With its scriber taken off, a height gauge's slider can be wound down past zero, and a pair of these, one round each 14.98 mm column, has to stop it. Each lies on the flat top of the base, round the 15 mm seat in which the column stands, and meets the flat end, 20 mm across, of a bronze bush; at zero that end is 7.5 mm above the base, and the handwheel's rim, level with it, overlaps the base's rear edge. The hand can press the slider down with 5 N x 41 / 5 at the pinion plus 6 N of weight, or 47 N, among oil and fine chips, and 6,000 pieces are needed a year.

The stop must be lower than 7.5 mm, or the slider would not reach zero, and high enough to keep the handwheel off the base. A height of 2 mm leaves 5.5 mm of spare travel below zero and holds the rim 2 mm above the base.

It is a plain ring, turned and parted off from stainless 303 bar, which cuts freely and needs no coating under an oil film. The bore is 15.03 mm, so the column passes through it with 0.05 mm of play, and the ring is bonded to the base. The outside is 18 mm, within the bush's 20 mm face, with its edges broken by 0.2 mm. Even if one ring took the whole 47 N, its face of about 66 mm² would see 0.7 MPa, so the 1.5 mm wall is ample.

The model, in CadQuery:

```python
"""Foot ring."""

import cadquery as cq

EDGE = 0.2
COLUMN_D = 15
RING_D, RING_H = 18, 2
STEADY_BORE = COLUMN_D + 0.03  # passes the 14.98 column with 0.05 of play

result = (
    cq.Workplane("XY")
    .circle(RING_D / 2)
    .extrude(RING_H)
    .edges("%CIRCLE")
    .chamfer(EDGE)
    .faces(">Z")
    .workplane()
    .hole(STEADY_BORE)
)
```
